At the back of a mobile robot, this panel meets the charging dock. Datum: centre of its outer face; x across, y up.

- Steel wall 20 behind the face, with M4 threads on 100 x 50 and a window 72 x 108, centred at (0, -2), through which switch, socket and sensors reach.
- The cover round it has an 84.6 x 122.6 opening, and its screw wells leave 118 free in width behind.
- Two brass contacts, 64 x 12 x 3, lie on the face at y -30 and -8. Each has M4 studs at x ±22 in 7 mm sleeves, 3 long.
- Isolator switch for a 22 mm hole at (-15, 29); it stands 11 above its seat. Charge socket for a 16 mm hole at (19, 29); it stands 6.
- Two M12 sensors at (±18, -47), with 2 mm rims.
- The contacts must touch the dock before anything else.
- 29.2 V, 7 A; the part must not feed a flame.
- A 66 kg robot docks at 0.15 m/s.
- 800 a year.

Live contacts call for an insulating, flame-retardant plastic, and the many openings and levels suit one moulding in ABS V0.

The panel is a box 20 deep with a flange at its back. The flange, 116 x 128, fits between the cover's screw wells and takes the four M4 screws. The box is 84 x 122 at its root and leaves a gap of about 0.6 where it passes the cover. A docking knock, 0.5 × 66 × 0.15² = 0.7 J, passes down the box's sides into the steel wall.

Switch and socket sit in a pocket 12 deep. The switch then ends 1 mm behind the face, while the contacts stand 3 in front of it and 1 beyond the sensors' rims.

The front is 3 thick, equal to the sleeves' length, so the nuts clamp metal and not plastic. The stud holes are 7.5 for the 7 mm sleeves. The sides have 1 degree of draft, and the mould parts in the flange.

The model, in CadQuery:

```python
"""Charge panel."""

import cadquery as cq

SIDES = (1, -1)
CLEAR = {3: 3.4, 4: 4.5, 5: 5.5, 6: 6.6}  # ISO 273 clearance holes
REAR_WALL_Y = 222
COVER = 3  # thickness of the front, the flange and the pocket's floor
CORNER, ROOT = COVER / 2, 0.8  # radii where two walls of a moulding meet, and at the root of a boss, lip or pocket
PANEL = (84, 122)
PANEL_R = 242
PANEL_FLANGE = (116, 128)
PANEL_SCREWS = (100, 50)
CONTACT_ROWS = (-30, -8)
CONTACT_PITCH = 44
COLLAR_SLEEVE = (4.3, 7, 10, 1.5)  # bore, outside, collar and its height: an M4 clamps it, and not the plastic round it
POCKET, POCKET_Y, SWITCH_X, SOCKET_X = (70, 38, 12), 29, -15, 19  # sunk, so that the contacts meet the dock first
SWITCH_AT, SOCKET_AT = ((x, POCKET_Y, -POCKET[2]) for x in (SWITCH_X, SOCKET_X))
REAR_EYES = [(-18, -47), (18, -47)]
EYE_D = 12
STOP_HOLE = 22.3


def grid(pitch, centre=(0, 0)):
    """The two or four points of a screw pattern."""
    return sorted({(centre[0] + i * pitch[0] / 2, centre[1] + k * pitch[1] / 2) for i in SIDES for k in SIDES})


def at_height(part, z, width=200, length=200):
    """The part's edges that lie at that z, within a width and length about the middle."""
    return part.edges(
        cq.selectors.BoxSelector((-width / 2, -length / 2, z - 0.01), (width / 2, length / 2, z + 0.01))
    )


def rounded(width, length, radius):
    return cq.Sketch().rect(width, length).vertices().fillet(radius).reset()


PANEL_DEPTH = PANEL_R - REAR_WALL_Y


def pocket(grow, z, depth):
    """The pocket's block, narrowing downwards from z."""
    return (
        cq.Workplane(cq.Plane((0, POCKET_Y, z), (1, 0, 0), (0, 0, -1)))
        .placeSketch(rounded(POCKET[0] + 2 * grow, POCKET[1] + 2 * grow, 6 + grow))
        .extrude(depth, taper=1)
    )


CONTACT_STUDS = [p for y in CONTACT_ROWS for p in grid((CONTACT_PITCH, 0), (0, y))]

base = cq.Workplane("XY", origin=(0, 0, -PANEL_DEPTH))
flange = (
    base.placeSketch(rounded(*PANEL_FLANGE, 10))
    .extrude(COVER)
    .cut(base.pushPoints(grid(PANEL_SCREWS)).circle(CLEAR[4] / 2).extrude(COVER, combine=False))
)
front = cq.Workplane("XY", origin=(0, 0, -PANEL_DEPTH)).placeSketch(rounded(*PANEL, 8)).extrude(PANEL_DEPTH, taper=1)
panel = flange.union(front)
panel = at_height(panel, COVER - PANEL_DEPTH, PANEL[0] + 2, PANEL[1] + 2).fillet(CORNER)

cavity = (
    cq.Workplane("XY", origin=(0, 0, -PANEL_DEPTH))
    .placeSketch(rounded(PANEL[0] - 5, PANEL[1] - 5, 5.5))
    .extrude(PANEL_DEPTH - COVER, taper=1)
)
panel = panel.cut(cavity).union(pocket(2.5, -COVER / 2, POCKET[2] + COVER / 2))
panel = at_height(panel, -COVER).fillet(ROOT)
panel = at_height(panel, -POCKET[2] - COVER).fillet(CORNER + 2.5)
panel = panel.cut(pocket(0, 0, POCKET[2]))
panel = at_height(panel, -POCKET[2]).fillet(CORNER)

result = (
    panel.copyWorkplane(cq.Workplane("XY"))
    .pushPoints(CONTACT_STUDS)
    .hole(COLLAR_SLEEVE[1] + 0.5, COVER)
    .pushPoints([SWITCH_AT])
    .hole(STOP_HOLE, COVER)
    .pushPoints([SOCKET_AT])
    .hole(16.3, COVER)  # GX16 socket
    .pushPoints(REAR_EYES)
    .hole(EYE_D + 0.3, COVER)
)
```
